- Upright web that ties a survey boat's side deck to the hull shelf below; one on each side, 400 a year.
- Datum: its aft foot. The shelf is at height 0 and the deck's underside at 105 mm. Both are ASA.
- A 3 mm aluminium plate lies under the deck from the aft end to 222 mm forward.
- A deck switch at 258 mm, 11 mm inboard, has an M16 nut under the deck that needs spanner room.
- Frames butt against the inboard face at 259 to 262 mm and 333 to 336 mm.
- A foam block is bonded to the outboard face.
- Load: a carrying handle on the deck pulls up with 280 N.
- Length available: 360 mm. Keep it light.

The handle's 280 N goes through the glued edges, so length matters more than thickness. A 3 mm ABS panel 350 mm long offers about 920 mm² along its top, and 280 / 920 = 0.3 MPa is little for a bonded joint. ABS also bonds well to the shells. The aluminium plate covers about 660 of the 920 mm² and is bonded with elastic polyurethane; if that part took the whole load, it would bear 280 / 660 = 0.4 MPa, which is still little.

CNC routing gives the whole outline in one set-up. A laser would melt the edges that are to be glued, and ABS gives off hydrogen cyanide and styrene under it. The inner corner of the step in the top edge needs a 2 mm cutter: its 1 mm radius just fits in the 1 mm left beyond the plate's end. Four 62 mm holes take out about a third of the area. At 82 mm pitch they leave 20 mm webs, placed so that one frame meets solid panel between the third and fourth holes and the other just beyond the fourth.

The top edge is 3 mm lower over the first 223 mm for the plate. A notch 36 mm long and 9 mm deep makes room for the switch's nut.

CAD program (CadQuery, mm):

```python
"""Stringer. Stands on the hull's shelf, the roof of a tunnel, and carries the side deck; x runs forward from the boat's stern, with the aft foot at x = 150, and y runs up from the shelf."""

import cadquery as cq

WALL = 2.5
ROOF = 95  # roof of the two tunnels, and the spray rail ahead of them
SHELF = ROOF + WALL
DECK_Z = 205
DOUBLER_T = 3  # aluminium bonded under the deck spreads the loads of handles, masts and hinges to its folds and frames
WING_DOUBLER = [(188, 92, 4), (206, 92, 6), (232, 160, 20), (232, 372, 6), (188, 372, 4)]
SWITCH_AT = (210, 408)  # power to port, stop to starboard
PANEL = 3
STRINGER_Y = (150, 500)

start, end = STRINGER_Y
high = DECK_Z - WALL - SHELF
panel = (
    cq.Workplane("XY", origin=((start + end) / 2, high / 2, 0))
    .rect(end - start, high)
    .extrude(PANEL)
    .edges("|Z")
    .fillet(6)
    .faces(">Z")
    .workplane(origin=((start + end) / 2, high / 2, PANEL))
    .rarray(82, 1, 4, 1)
    .hole(2 * 31)
)
switch = (  # room for the switch's nut
    cq.Workplane("XY", origin=(SWITCH_AT[1], high, 0))
    .rect(36, 18)
    .extrude(PANEL)
    .edges("|Z")
    .fillet(4)
)
doubler = (  # the doubler lies here
    cq.Workplane("XY", origin=(WING_DOUBLER[-1][1] + 1 - end, high, 0))
    .box(end, 2 * DOUBLER_T, PANEL, centered=(False, True, False))
)

result = panel.cut(switch).cut(doubler)
```
